A 520 g robot rests its nose on one small caster, and this piece is both its swivel stem and its axle. Heights are from the floor. The stem turns in an upright bush with a 1.7 mm bore, from 45 to 52.4 mm, with a 4.2 mm long clamping collar above and below. The deck's underside is at 57.5 mm.

The wheel is 19 mm in diameter and 8 mm wide, with a hub 8.8 mm long and a 1.7 mm bore. Its axle is level, 9.5 mm up and 16 mm behind the stem, and the wheel is centred behind it. A 0.3 mm washer and a 4.2 mm collar hold the wheel on. The wheel carries 2 N upward, plus 1.6 N rearward when it meets a tile edge, and the caster swivels all the way round. Five a year.

Both bores are 1.7 mm, so one piece of 1.6 mm music wire can be stem, leg and axle with four bends and no joints.

The worst bending is where the stem enters the bush, 35.5 mm above the axle: 2 x 16 + 1.6 x 35.5 = 89 N mm. Divided by 0.40 mm³ that is about 220 MPa, far below what spring steel takes, so a knock springs back.

The leg comes down on one side only, which leaves the other end of the axle open for the wheel and collar. It stands 7.6 mm off centre, so the wire clears the tyre's side by 2.8 mm.

All bends have a 2.4 mm centreline radius. The axle is straight from just outside the washer to 0.5 mm past the collar. The stem stops 0.5 mm under the deck.

The model, in build123d:

```python
"""Caster wire."""

from build123d import *

CASTER_TRAIL = 16
CASTER_R = 9.5
CASTER_CRANK = 7.6
WIRE_D = 1.6
WIRE_BEND_R = 2.4
WIRE_PATH = [(0, 0, 57), (0, 0, 36.5), (0, 7, 24), (-CASTER_CRANK, 8.5, 18), (-CASTER_CRANK, CASTER_TRAIL, CASTER_R), (9.2, CASTER_TRAIL, CASTER_R)]

with BuildPart() as wire:
    with BuildLine():
        FilletPolyline(*WIRE_PATH, radius=WIRE_BEND_R)
    with BuildSketch(Plane.XY.offset(WIRE_PATH[0][2])):
        Circle(WIRE_D / 2)
    sweep()

result = wire.part
```
